The body of a two-finger air gripper holds its cylinders, guides and pinion. Datum: middle of the mounting face, X along the stroke, ports at −Y.

- Two 20 mm pistons at Y ±15, 30 mm down; their seals stay within X ±13. Each end takes a 21.2 mm cover with a 22 mm collar, 11.5 mm long, a 1 mm plate and a JV 22 ring.
- Two 10 mm racks at Y ±14.1, 10 mm down, in 12 x 6 mm bushes with 14 mm seals.
- Pinion, 22 mm over its tips, reaching 14 mm down, on a 6 mm axle; 27 mm cover and circlip.
- Top: M6 at 58 x 52; M6 through bolts at X ±27; 27 mm spigot; 4 mm dowels at Y ±26.
- Rear: M6 at X ±19, 11 mm down.
- M5 ports at X ±16, 11 mm down. Each feeds one end of one cylinder and the opposite end of the other, at 0.6 MPa.
- D-Y59 switches along both sides.
- Fingers close to X ±41.
- 5,000 a year.

Everything long in this part runs along X, so it is a 65 x 46 mm extrusion in 6063-T6, sawn to 71 mm. That leaves 5.5 mm to each closed finger. The die forms the switch slots, with about 2.9 mm of wall left beside the 20 mm bores.

Each cylinder steps from a 22 mm mouth to a 21.2 mm seat and then the bore, through 30° cones. The cones squeeze the seals gradually, and the wider steps let them pass the ring groove and air holes untouched.

The ports open into upright drillings that enter the front cylinder. Two 3.2 mm galleries under the cylinders carry the air along the body; upright and slanted 2.5 mm holes join them to the cylinders. Two vees underneath give those slanted drills a square face to start on. Each of these air holes has a stepped seat for a pressed ball.

The pinion pocket is bored from the top, in line with the centring recess. One dowel hole is a slot, so the spacing of the dowels cannot bind. Anodising follows, and the fits allow for it.

The part in CadQuery (millimetres):

```python
"""Body."""

import cadquery as cq
from math import cos, radians, sin, tan

EDGE = 0.3
LEAD_IN = 0.5
SEAL_RAMP = 30  # degrees, of each cone that squeezes a seal on its way in
RAMP_SLOPE = tan(radians(SEAL_RAMP))
PROFILE_R = 0.5
DRILL_POINT = 118
M5, M5_PITCH = 5, 0.8
M6, M6_PITCH = 6, 1
END_PLAY = 0.2  # in each stack that a ring or clip closes, so that it always seats
BODY_L, BODY_W, BODY_H = 71, 65, 46
RACK_Y, RACK_DROP = 14.1, 10  # drops are measured down from the mounting face
ROD_Y, ROD_DROP = 15, 30
SWITCH_DROPS = (24, 38)  # grooves for D-Y59 / D-Y7 auto switches
SWITCH_MOUTH, SWITCH_W, SWITCH_DEPTH = 5.5, 6.5, 5
SWITCH_LIP, SWITCH_TAPER = 0.8, 1.6
VEE_Y, VEE_DEPTH = 9.5, 3.5  # two vees underneath, whose steep flanks are square to the crossover drillings
CROSS_ANGLE = 30
MOUNT_X, MOUNT_Y, MOUNT_THREAD, MOUNT_DRILL = 58, 52, 12, 15
THROUGH_D, THROUGH_X = 6.6, 54  # clearance for M6 bolts
DOWEL_D, DOWEL_SLOT, DOWEL_DEPTH = 4.03, 5, 4  # 4 H9 when anodised, a slip fit on ISO 2338 dowels
SIDE_DROP = 11
REAR_X, REAR_THREAD, SIDE_DRILL = 38, 7, 10
PORT_X, PORT_THREAD = 32, 6  # M5 x 0.8 fittings: the left port shuts, the right one opens
AIR_D, FEED_Y = 2.5, -22
FEED_DEPTH = 25
GALLERY_D, GALLERY_Y, GALLERY_DROP = 3.2, 6.5, 42
RISER_DEPTH, CROSS_DEPTH = 12, 20
CROSS_STAGGER = 4  # lets the two crossovers pass each other
PLUG_D = 3
GALLERY_PLUG_D = 3.5
PLUG_GRIP, PLUG_SEAT = 0.05, 2.5
BORE = 20
MOUTH_D = 22  # the cover's O-ring, 21.8 as fitted, passes the ring groove untouched
SEAT_D, SEAT_DEPTH = 21.2, 21  # the piston seal, 20.9 as fitted, passes the air holes untouched
RING_LAND, RING_PLAY = 1.5, 0.1
BORE_RING_T = 1
BORE_RING_GROOVE = 23
PLATE_T = 1
COLLAR_L = 1  # the cover's collar stops on the cone between mouth and seat
SEAL_D = 14
RACK_SEAL_ROOM = 2.5
BUSH_SEAT = 12.02  # 12 H7 when anodised
SHAFT_WAY = 10.5
RACK_SEAL_LAND, RACK_BUSH_DEPTH = 1, 10
COVER_DEPTH = RING_LAND + BORE_RING_T + PLATE_T
MOUTH_DEPTH = COVER_DEPTH + COLLAR_L + END_PLAY  # the air holds the cover out against its ring
MOUTH_RAMP, SEAT_RAMP = (MOUTH_D - SEAT_D) / 2 / RAMP_SLOPE, (SEAT_D - BORE) / 2 / RAMP_SLOPE
PINION_W = 7
HUB_H = 0.5
POCKET_D = 23
POCKET_DEPTH = RACK_DROP + PINION_W / 2 + HUB_H
AXLE = 6
AXLE_SEAT = 6
AXLE_DRILL = 5.8
AXLE_DEPTH = POCKET_DEPTH + AXLE_SEAT
RECESS_D = 27.04  # 27 H9 when anodised; centres the gripper on its mount
RECESS_DEPTH = 4
TOP_RING_T = 1.2
TOP_RING_GROOVE = 28.4
CAP_DROP = RING_LAND + TOP_RING_T
SIDES = (1, -1)
MOUNT_HOLES = [cq.Plane((i * MOUNT_X / 2, j * MOUNT_Y / 2, 0)) for i, j in ((-1, -1), (1, -1), (1, 1), (-1, 1))]
THROUGH_HOLES = [(s * THROUGH_X / 2, 0) for s in SIDES]
FEED_HOLES = [(s * PORT_X / 2, FEED_Y) for s in SIDES]


def crossover(side, x):
    """Mouth of the slanted drilling that runs from a vee through that side's gallery into the far cylinder."""
    out = cq.Vector(0, side * cos(radians(CROSS_ANGLE)), -sin(radians(CROSS_ANGLE)))
    gallery = cq.Vector(x, side * GALLERY_Y, -GALLERY_DROP)
    return cq.Plane(gallery + out * (cq.Vector(x, side * VEE_Y, -BODY_H) - gallery).dot(out), normal=out)


FEEDS = [cq.Plane((x, y, 0)) for x, y in FEED_HOLES]
RISERS = [cq.Plane((-PORT_X / 2, s * GALLERY_Y, -BODY_H), normal=(0, 0, -1)) for s in SIDES]
CROSSOVERS = [crossover(-1, PORT_X / 2), crossover(1, PORT_X / 2 + CROSS_STAGGER)]


def end_faces(y, drop):
    """The four mouths of a pair of lengthwise bores."""
    return [cq.Plane((i * BODY_L / 2, j * y, -drop), xDir=(0, 0, 1), normal=(i, 0, 0)) for i in SIDES for j in SIDES]


def turned(*outline):
    """A solid of revolution about Z from (radius, z) corners."""
    return cq.Workplane("XZ").polyline(outline).close().revolve(360, (0, 0, 0), (0, 1, 0)).val()


def point_length(d):
    return d / 2 / tan(radians(DRILL_POINT / 2))


def tapped_hole(d, pitch, thread, depth):
    core = d - pitch
    return turned((0, 0), (d / 2 + EDGE, 0), (d / 2, -EDGE), (d / 2, -thread), (core / 2, -thread),
                  (core / 2, -depth), (0, -depth - point_length(core)))


def plugged_hole(d, depth, ball):
    seat = (ball - PLUG_GRIP) / 2
    return turned((0, 0), (seat, 0), (seat, -PLUG_SEAT), (d / 2, -PLUG_SEAT), (d / 2, -depth), (0, -depth - point_length(d)))


def body_outline():
    """Corners (y, z) of the body's extruded section."""
    side, slope = BODY_W / 2, tan(radians(CROSS_ANGLE))
    flank = [(side, SWITCH_MOUTH / 2), (side - SWITCH_LIP, SWITCH_MOUTH / 2), (side - SWITCH_TAPER, SWITCH_W / 2), (side - SWITCH_DEPTH, SWITCH_W / 2)]
    half = [(side, 0)]
    for drop in SWITCH_DROPS:
        half += [(y, h - drop) for y, h in flank] + [(y, -h - drop) for y, h in reversed(flank)]
    apex = VEE_Y + VEE_DEPTH * slope
    half += [(side, -BODY_H), (apex + VEE_DEPTH / slope, -BODY_H), (apex, VEE_DEPTH - BODY_H), (VEE_Y, -BODY_H)]
    return [(-y, z) for y, z in half] + half[::-1]


middle = -BODY_L / 2
groove = RING_LAND + BORE_RING_T + RING_PLAY
cylinder_end = turned(
    (0, 0), (MOUTH_D / 2 + EDGE, 0), (MOUTH_D / 2, -EDGE),
    (MOUTH_D / 2, -RING_LAND), (BORE_RING_GROOVE / 2, -RING_LAND), (BORE_RING_GROOVE / 2, -groove), (MOUTH_D / 2, -groove),
    (MOUTH_D / 2, -MOUTH_DEPTH), (SEAT_D / 2, -MOUTH_DEPTH - MOUTH_RAMP),
    (SEAT_D / 2, -SEAT_DEPTH), (BORE / 2, -SEAT_DEPTH - SEAT_RAMP), (BORE / 2, middle), (0, middle))
groove = RACK_SEAL_LAND + RACK_SEAL_ROOM
rack_way = turned(
    (0, 0), (BUSH_SEAT / 2 + EDGE, 0), (BUSH_SEAT / 2, -EDGE),
    (BUSH_SEAT / 2, -RACK_SEAL_LAND), (SEAL_D / 2, -RACK_SEAL_LAND), (SEAL_D / 2, -groove), (BUSH_SEAT / 2, -groove),
    (BUSH_SEAT / 2, -RACK_BUSH_DEPTH), (SHAFT_WAY / 2, -RACK_BUSH_DEPTH), (SHAFT_WAY / 2, middle), (0, middle))
groove = CAP_DROP + RING_PLAY
pinion_pocket = turned(
    (0, 0), (RECESS_D / 2 + EDGE, 0), (RECESS_D / 2, -EDGE),
    (RECESS_D / 2, -RING_LAND), (TOP_RING_GROOVE / 2, -RING_LAND), (TOP_RING_GROOVE / 2, -groove), (RECESS_D / 2, -groove),
    (RECESS_D / 2, -RECESS_DEPTH), (POCKET_D / 2, -RECESS_DEPTH), (POCKET_D / 2, -POCKET_DEPTH),
    (AXLE / 2 + EDGE, -POCKET_DEPTH), (AXLE / 2, -POCKET_DEPTH - EDGE), (AXLE / 2, LEAD_IN - AXLE_DEPTH),
    (AXLE_DRILL / 2, LEAD_IN - AXLE_DEPTH), (AXLE_DRILL / 2, -AXLE_DEPTH), (0, -AXLE_DEPTH))
ports = [cq.Plane((s * PORT_X / 2, -BODY_W / 2, -SIDE_DROP), normal=(0, -1, 0)) for s in SIDES]
rear_holes = [cq.Plane((s * REAR_X / 2, BODY_W / 2, -SIDE_DROP), normal=(0, 1, 0)) for s in SIDES]
holes = [
    (cylinder_end, end_faces(ROD_Y, ROD_DROP)),
    (rack_way, end_faces(RACK_Y, RACK_DROP)),
    (pinion_pocket, [cq.Plane((0, 0, 0))]),
    (tapped_hole(M6, M6_PITCH, MOUNT_THREAD, MOUNT_DRILL), MOUNT_HOLES),
    (tapped_hole(M6, M6_PITCH, REAR_THREAD, SIDE_DRILL), rear_holes),
    (tapped_hole(M5, M5_PITCH, PORT_THREAD, SIDE_DRILL), ports),
    (plugged_hole(AIR_D, FEED_DEPTH, PLUG_D), FEEDS),
    (plugged_hole(GALLERY_D, BODY_L / 2, GALLERY_PLUG_D), end_faces(GALLERY_Y, GALLERY_DROP)),
    (plugged_hole(AIR_D, RISER_DEPTH, PLUG_D), RISERS),
    (plugged_hole(AIR_D, CROSS_DEPTH, PLUG_D), CROSSOVERS)]
outline = body_outline()
section = cq.Sketch().polygon(outline + outline[:1]).vertices().fillet(PROFILE_R)
body = (
    cq.Workplane("YZ", origin=(-BODY_L / 2, 0, 0))
    .placeSketch(section)
    .extrude(BODY_L)
    .faces("|X")
    .edges()
    .chamfer(EDGE)
)
for hole, mouths in holes:
    for mouth in mouths:
        body = body.cut(hole.moved(cq.Location(mouth)))
body = (
    body.copyWorkplane(cq.Workplane("XY"))
    .pushPoints(THROUGH_HOLES)
    .cskHole(THROUGH_D, THROUGH_D + 2 * EDGE, 90)
)
body = (
    body.copyWorkplane(cq.Workplane("XY"))
    .moveTo(0, MOUNT_Y / 2)
    .circle(DOWEL_D / 2)
    .moveTo(0, -MOUNT_Y / 2)
    .slot2D(DOWEL_SLOT, DOWEL_D, 90)
    .cutBlind(-DOWEL_DEPTH)
)
body = (
    body.edges(">Z")
    .filter(lambda e: abs(e.Center().x) < DOWEL_SLOT / 2 and abs(abs(e.Center().y) - MOUNT_Y / 2) < DOWEL_SLOT / 2)
    .chamfer(EDGE)
)

result = body
```
